Inside the rear cover of a robot's elbow, motor leads lie in a loose spiral right behind a running toothed belt. Design the guard that keeps them apart. A fitter should be able to see the belt with the guard on.

View it from behind, with the large pulley's axis as datum and angles counted anticlockwise from the right. The large pulley is 74 mm across its flanges. The small one, 48 mm across, lies at 86.6 mm and 207°. Pulleys and shaft reach up to 21.2 mm behind the mounting plate. Three spacers, 25 mm long, stand on M4 threads at 56 mm/60°, 58 mm/140° and 73 mm/242°. The leads come through the plate beside the large pulley, by two 24 mm holes at 58 mm/338° and 60 mm/267°.

A plastic liner, 35 mm outside, comes through the middle and turns slowly, less than one turn each way. Nothing else loads the guard. Quantity: 300 yearly.

The guard must be stiff enough to hold leads off, and clear enough to look through. A flat sheet of polycarbonate does both and does not shatter. Laser cutting gives any outline without a tool, though it browns the edge.

The outline is a band wrapped round five circles: 40 mm radius over the large pulley, 26 mm over the small one, and 6 mm round each screw. Both pulleys, at 37 and 24 mm radius, are covered, and there are no corners for a lead to hook on.

A flat sheet alone, though, shields the belt from behind only. Its sides are open over 25 mm, and leads in the hole at 338° can pass within 9 mm of the large pulley's turning flange with nothing between. So the guard has a wall there: a strip of polycarbonate 1.5 mm thick and 24 mm high, bent hot and cemented under the edge, from the screw at 60° clockwise to the one at 242°. Its ends stop 4 mm short of those screws, clear of the spacers. It clears the flange by 1.5 mm and the plate by 1 mm. It also crosses the hole at 267°, 4 mm inside the rim, so its lower edge is rounded and the leads there are laid outside it, where 20 mm of the hole stays open. The guard's other sides have no wall, as no leads come through the plate beside them.

At 3 mm thick on its spacers the sheet clears the shaft's end by 3.8 mm. The middle hole is 35.4 mm, so the liner has 0.2 mm all round. That is close enough to keep leads out of the gap and to steady the liner's end, and the turning is slow. Three 4.5 mm holes take the screws. They let the sheet shift by 0.25 mm, more than the liner's gap, so it is centred round the liner before the screws are tightened.

The part in CadQuery (millimetres):

```python
"""J4 belt guard."""

import math
import cadquery as cq

CLEAR = {3: 3.4, 4: 4.5, 5: 5.5, 6: 6.6, 8: 9, 10: 11}  # ISO 273 medium


def polar(r, degrees):
    return r * math.cos(math.radians(degrees)), r * math.sin(math.radians(degrees))


def wrap(circles, grow=0):
    """The outline that wraps circles (u, v, radius) anticlockwise, as arcs (start, middle, end, centre) joined by tangents."""
    circles = [(u, v, r + grow) for u, v, r in circles]
    normals = [math.atan2(v2 - v1, u2 - u1) - math.acos((r1 - r2) / math.hypot(u2 - u1, v2 - v1)) for (u1, v1, r1), (u2, v2, r2) in zip(circles, circles[1:] + circles[:1])]
    arcs = []
    for k, (u, v, r) in enumerate(circles):
        first, sweep = normals[k - 1], (normals[k] - normals[k - 1]) % math.tau
        arcs.append((*((u + r * math.cos(first + f * sweep), v + r * math.sin(first + f * sweep)) for f in (0, 0.5, 1)), (u, v)))
    return arcs


def outline(circles):
    """That outline as a closed wire on the XY plane."""
    (start, middle, end, _), *others = wrap(circles)
    sketch = cq.Workplane("XY").moveTo(*start).threePointArc(middle, end)
    for a, middle, b, _ in others:
        sketch = sketch.lineTo(*a).threePointArc(middle, b)
    return sketch.close()


def belt_centres(pitch, teeth, n1, n2):
    """The distance between two pulleys that an endless belt of so many teeth gives."""
    r1, r2, c = n1 * pitch / math.tau, n2 * pitch / math.tau, pitch * teeth / 2
    for _ in range(20):
        a = math.asin((r1 - r2) / c)
        c = (pitch * teeth - r1 * (math.pi + 2 * a) - r2 * (math.pi - 2 * a)) / (2 * math.cos(a))
    return c


BELT_PITCH = 5
BELT = {"J4": (71, 28, 44), "J5": (136, 22, 20), "J6": (172, 22, 20)}
SPAN = {j: belt_centres(BELT_PITCH, *BELT[j]) for j in BELT}
J4_R = 88
LOBE_TURN = -27
LOBE_R = 53
J4_MOTOR = polar(SPAN["J4"], LOBE_TURN)
EGG = ((0, 0, J4_R - 2), (*J4_MOTOR, LOBE_R))  # the housing's section round the J4 axis and the motor
LINER_OD = 35
BELT_GUARD_T = 3
PLATE_OUTLINE = tuple((-u, v, r) for u, v, r in EGG)  # seen from behind
BELT_GUARD_POINTS = (polar(56, 60), polar(58, 140), polar(73, 242))
BELT_GUARD = ((0, 0, 40), (*BELT_GUARD_POINTS[0], 6), (*BELT_GUARD_POINTS[1], 6), (*PLATE_OUTLINE[1][:2], 26), (*BELT_GUARD_POINTS[2], 6))  # keeps the leads off the J4 belt
BELT_GUARD_CUTS = (*((p, CLEAR[4]) for p in BELT_GUARD_POINTS), ((0, 0), LINER_OD + 0.4))
# The wall is a strip cemented under the edge, between the leads and the large pulley; here it is drawn as one with the sheet
WALL_T, WALL_H, WALL_SHORT, WALL_EDGE = 1.5, 24, 4, 0.5  # WALL_SHORT: how far from the screws it ends; WALL_EDGE: the radius of its lower edge


def cut_outs(body, cuts, thickness):
    for at, d in cuts:
        body = body.cut(cq.Workplane("XY").moveTo(*at).circle(d / 2).extrude(thickness))
    return body


def wall_side(inset):
    """A line so far inside the guard's edge, from the last screw past the large pulley to the first."""
    arcs = wrap(BELT_GUARD, -inset)
    last, (a, middle, b, _), first = cq.Vector(arcs[-1][2]), arcs[0], cq.Vector(arcs[1][0])
    start = last + (cq.Vector(a) - last).normalized() * WALL_SHORT
    end = first + (cq.Vector(b) - first).normalized() * WALL_SHORT
    return (start.x, start.y), a, middle, b, (end.x, end.y)


def wall():
    """The wall's section as a closed wire."""
    (a, b, outer, c, d), (e, f, inner, g, h) = wall_side(0), wall_side(WALL_T)
    return (
        cq.Workplane("XY")
        .moveTo(*a)
        .lineTo(*b)
        .threePointArc(outer, c)
        .lineTo(*d)
        .lineTo(*h)
        .lineTo(*g)
        .threePointArc(inner, f)
        .lineTo(*e)
        .close()
    )


guard = wall().extrude(-WALL_H).faces("<Z").edges().fillet(WALL_EDGE)
guard = guard.union(outline(BELT_GUARD).extrude(BELT_GUARD_T))
guard = cut_outs(guard, BELT_GUARD_CUTS, BELT_GUARD_T)

result = guard
```
